In a compressor's upright oil vessel, air and oil enter in a swirl above the stored oil. Something has to keep that swirl from whipping the oil up again. Heights count from the vessel's inner floor, x and y from its axis.

- **Vessel:** 138 mm bore. The oil stands up to 167 mm high.
- **Returning oil:** what drops out above, and what is poured in by the filler, must run down past the part.
- **Support:** only a steel dip tube is in reach, 12 mm outside and upright at x = 24 mm, y = 47 mm. The part goes onto it before the vessel's wall is fitted.
- **Room:** from 180 mm, over the sight glass socket, to 197 mm, under the filler socket.
- **Surroundings:** oil and air up to 110 °C; nothing may flake off into the oil.
- **Life:** the vessel is welded shut, so the part can't be replaced.
- **Quantity:** 1,500 a year.

A flat disc across the vessel is enough to part the swirl from the oil. It is laser cut from 1.5 mm S235, which can be welded to the steel dip tube. Nothing can then work loose in a vessel that is never opened.

The disc is 126 mm across in a 138 mm bore. The swirl throws oil against the wall, and it runs down through the 6 mm gap round the rim: π/4 × (138² − 126²) = 2,490 mm² of passage. Six 8 mm holes, on a circle of 63 mm, drain what lands in the middle.

The hole for the dip tube is 12.2 mm, which slides on easily and leaves a narrow gap to weld. At 188 mm the disc lies 21 mm above the oil and between the two sockets.

The steel stays bare. Oil protects it from rust, and there is no coating to flake. Tumbling takes off the laser's burrs, which could otherwise end up in the oil too.

CAD program (build123d, mm):

```python
"""Sump baffle. z = 0 is its underside, 188 mm above the vessel's inner floor; x and y count from the vessel's axis."""

from build123d import *

HERE, CUT = Location(), Mode.SUBTRACT


def lift(height):
    return Pos(0, 0, height)


CALMER_D = 126
CALMER_T = 1.5
DIP_AT = (24, 47)
DIP_D = 12


def outline(plane, *corners):
    """A polygon; a third number on a corner is its radius."""
    with BuildSketch(plane) as sketch:
        Polygon(*(corner[:2] for corner in corners), align=None)
        for corner in corners:
            if len(corner) > 2:
                fillet(sketch.vertices().sort_by_distance((*corner[:2], 0))[0], corner[2])
    return sketch.sketch


def turned(*corners, place=HERE, mode=Mode.ADD):
    """A section of (radius, z) revolved about the z axis of place."""
    axis = Plane(place)
    revolve(outline(Plane(place * Plane.XZ.location), *corners), Axis(axis.origin, axis.z_dir), mode=mode)


def stepped(start, *steps, place=HERE, mode=Mode.ADD):
    """A shaft or bore from z = start; each step is (diameter, the z where it ends)."""
    corners = [(0, start)]
    for d, end in steps:
        corners += [(d / 2, corners[-1][1]), (d / 2, end)]
    turned(*corners, (0, steps[-1][1]), place=place, mode=mode)


def holes(seats, d, depth=6, home=HERE):
    """A hole under each seat, in the piece that stands at home."""
    with Locations(*(home.inverse() * seat * lift(-depth) for seat in seats)):
        Cylinder(d / 2, depth, align=(Align.CENTER, Align.CENTER, Align.MIN), mode=CUT)


with BuildPart() as part:
    stepped(0, (CALMER_D, CALMER_T))
    holes([Pos(*DIP_AT, CALMER_T)], DIP_D + 0.2)
    holes([Rot(0, 0, 60 * k) * Pos(CALMER_D / 4, 0, CALMER_T) for k in range(6)], 8)

result = part.part
```
